- The stem of a vacuum gripper, between the robot's adapter and the plate that carries the suction bars.
- The two faces that it joins are parallel and 105 mm apart. The upper one is the datum.
- Each face has four M4 screws at the corners of a 22 mm square. They enter the stem by 11 mm at the top and 12 mm at the bottom.
- An air hose and a cable are tied to the stem, 48 and 34 mm below the datum.
- Load: 190 N hanging on it, with about 38 N m of bending at the top when a carton is tipped.
- Carton dust, rinsed with water.
- 500 a year.

At 500 a year, a stem with a 22 mm screw square needs no section of its own. A stock slotted profile, 30 x 30 mm in 6063-T6, already has four screw ports at that spacing. It is sawn to 105 mm and tapped M4 at both ends, 14 mm deep, for screws that enter 12 mm at most. No flange has to be welded or milled.

The worst bending runs across the square's diagonal. One screw then takes about 38 / 0.031 = 1.2 kN, which an M4 carries easily.

The flat sides give the hose and the cable a firm place for their ties. The profile stays uncoated, as 6063 stands up to plain water.

The model, in OpenSCAD:

```openscad
// Gripper spacer. z = 0 is its lower face and z points up; the datum, its upper face, lies at z = 105.

$fn = 96;

TAP_DRILL_M4 = 3.3;
TAP_DRILL_M8 = 6.8;
// 30 x 30 profile, slot 6
PROFILE = 30;
PROFILE_SLOT = 6.2;
PROFILE_LIP = 3;
PROFILE_DEPTH = 9.2;
PROFILE_PORTS = 22;
PORT_THREAD = 14;  // depth of the M4 threads in the ports of extrusions
SPACER_LENGTH = 105;
eps = 0.01;

// A hole down from the origin.
module drill(diameter, depth) {
    translate([0, 0, -depth])
        cylinder(d = diameter, h = depth + eps);
}

module at_ports(z = 0) {
    for (x = [-1, 1], y = [-1, 1])
        translate([x * PROFILE_PORTS / 2, y * PROFILE_PORTS / 2, z])
            children();
}

// 30 x 30 profile with four slots, a centre bore and four screw ports.
module slotted_section() {
    half = PROFILE / 2;
    side = [
        [half + 1, PROFILE_SLOT / 2],
        [half - PROFILE_LIP, PROFILE_SLOT / 2],
        [half - PROFILE_LIP, 6.5],
        [half - PROFILE_DEPTH + 2.8, 6.5],
        [half - PROFILE_DEPTH, 3.7]
    ];
    other_side = [for (i = [len(side) - 1 : -1 : 0]) [side[i][0], -side[i][1]]];

    difference() {
        offset(r = 2) square(PROFILE - 2 * 2, center = true);
        for (a = [0 : 90 : 270])
            rotate(a) polygon(concat(side, other_side));
        circle(d = TAP_DRILL_M8);
        at_ports() circle(d = TAP_DRILL_M4);
    }
}

difference() {
    linear_extrude(SPACER_LENGTH) slotted_section();
    at_ports(SPACER_LENGTH) drill(4, PORT_THREAD);
    at_ports() rotate([180, 0, 0]) drill(4, PORT_THREAD);
}
```
